240,000 of these a year, four to a rack: they carry a sliding oven rack in the oven's side walls.

Measure x outward from the rack's middle. The rack's side wire is 6 mm thick, centred at x 284. The wall is at x 322.6. Two ribs on it, 10 mm high, leave a groove that is 5 mm wide at the wall, with both flanks flaring by 30 degrees. The side wire's underside runs 0.5 mm above the groove's middle. A 4 mm tie wire, parallel to the side wire at x 301, joins front and rear guides; its underside is level with the side wire's.

With 10 kg on the drawn-out rack, a front guide bears about 40 N, and the pull on the rack adds up to 80 N toward the wall. It slides 145 mm each time the oven opens, dry, at up to 300 °C.

A hairpin of 5 mm wire fits the groove and welds straight to the rack. Its two legs pass under the side wire and end 5 mm inside its centre, which gives two crossings for resistance welds; the tie wire gives two more. Material is hard-drawn low-carbon steel wire, chrome plated with the rack.

The nose is a half circle of 10 mm radius, twice the wire's diameter, so it bends easily and meets the groove with a round face that does not dig in. It ends at x 321, 1.6 mm short of the wall, and rests on the groove's lower flank.

The 40 N acts about 34.5 mm out from the side wire. Two legs share it: 40 × 34.5 / (2 × 12.3) = 56 MPa. The push toward the wall runs along the legs, where the wire is stiffest.

The model, in CadQuery:

```python
"""Rack guide."""

import cadquery as cq

LOWER_HALF = 284
GUIDE_HALF = 318.5
GUIDE_D = 5
GUIDE_R = 10


def path_rack_guide():
    nose = GUIDE_HALF - GUIDE_R
    return (
        cq.Workplane("XY")
        .moveTo(LOWER_HALF - 5, -GUIDE_R)
        .lineTo(nose, -GUIDE_R)
        .threePointArc((nose + GUIDE_R, 0), (nose, GUIDE_R))
        .lineTo(LOWER_HALF - 5, GUIDE_R)
    )


path = path_rack_guide()
d = GUIDE_D

result = (
    cq.Workplane("YZ", origin=(LOWER_HALF - 5, -GUIDE_R, 0))
    .circle(d / 2)
    .sweep(path)
)
```
